Two of these hold the back of a garden armchair together, so plan for 40,000 a year. Each spans between two posts whose inner faces are 360 mm apart, and carries nine upright slats, 12 mm thick, on its front face. Measured from the middle of the span, the slats are centred at 0, ±64.5, ±110.5, ±138 and ±165.5 mm.

Each post offers a pocket 35.2 mm long up the post, 8.2 mm wide and 15 mm deep. The pocket's middle plane lies 4 mm behind the slats' backs. Its two front corners have a 3.1 mm radius; at the two rear ones the cutter runs out 3.1 mm further back, to let square edges in.

A sitter can put 410 N on the upper rail, spread over the slats. The rail also keeps the posts square to each other. It lives outdoors, and no fastener may show from the front.

With the pocket so close behind the slats, the tenon has to be flush with the rail's front face. That suits production: the bar is moulded acacia, 35 × 16 mm, and both 8 mm tenons are milled from one side with the bar lying flat. They are 14 mm long, which leaves 1 mm for glue.

For 410 N spread over 360 mm, the moment is 410 × 360/8 ≈ 18.5 N·m. At the middle screw hole, with its countersink taken out of the width, that gives about 15 MPa.

Slats are glued and screwed from behind, so their faces stay clean. Nine 3.8 mm clearance holes, countersunk at the back, take 3.5 × 25 mm screws: 16 mm passes through the rail and 9 mm bites into a 12 mm slat. The long edges have a 3 mm radius, which the moulder cuts in the same pass.

The model, in CadQuery:

```python
"""Back rail."""

import cadquery as cq

FRAME_T = 21  # posts and rear legs
BAR_W, BAR_T, BAR_EASE = 35, 16, 3  # stretchers and back rails
TENON_T, TENON_L = 8, 14  # blind barefaced tenons, as wide as their bars
WIDE_W = 60
NARROW_W = 23
SLAT_GAP = 4.5
SCREW_HEAD = 7
SCREW_HOLE = 3.8
POST_OUT = 201
POST_IN = POST_OUT - FRAME_T
WIDE_YS = [k * (WIDE_W + SLAT_GAP) for k in (-1, 0, 1)]
NARROW_YS = [WIDE_YS[-1] + (WIDE_W - NARROW_W) / 2 + k * (NARROW_W + SLAT_GAP) for k in (1, 2, 3)]
SLAT_YS = sorted(WIDE_YS + [s * y for s in (-1, 1) for y in NARROW_YS])


def tenoned_bar(shoulder):
    """A bar along Y with a tenon at each end, flush with its upper face."""
    bar = cq.Workplane("XY").box(BAR_W, 2 * (shoulder + TENON_L), BAR_T).edges("|Y").fillet(BAR_EASE)
    waste = (
        cq.Workplane("XY", origin=(0, 0, -BAR_T / 2 - TENON_T))
        .pushPoints([(0, s * (shoulder + TENON_L / 2)) for s in (-1, 1)])
        .box(BAR_W, TENON_L, BAR_T, centered=(True, True, False))
    )
    return bar.cut(waste)


result = (
    tenoned_bar(POST_IN)
    .faces("<Z")
    .workplane(origin=(0, 0, 0))
    .pushPoints([(0, y) for y in SLAT_YS])
    .cskHole(SCREW_HOLE, SCREW_HEAD, 90)
)
```
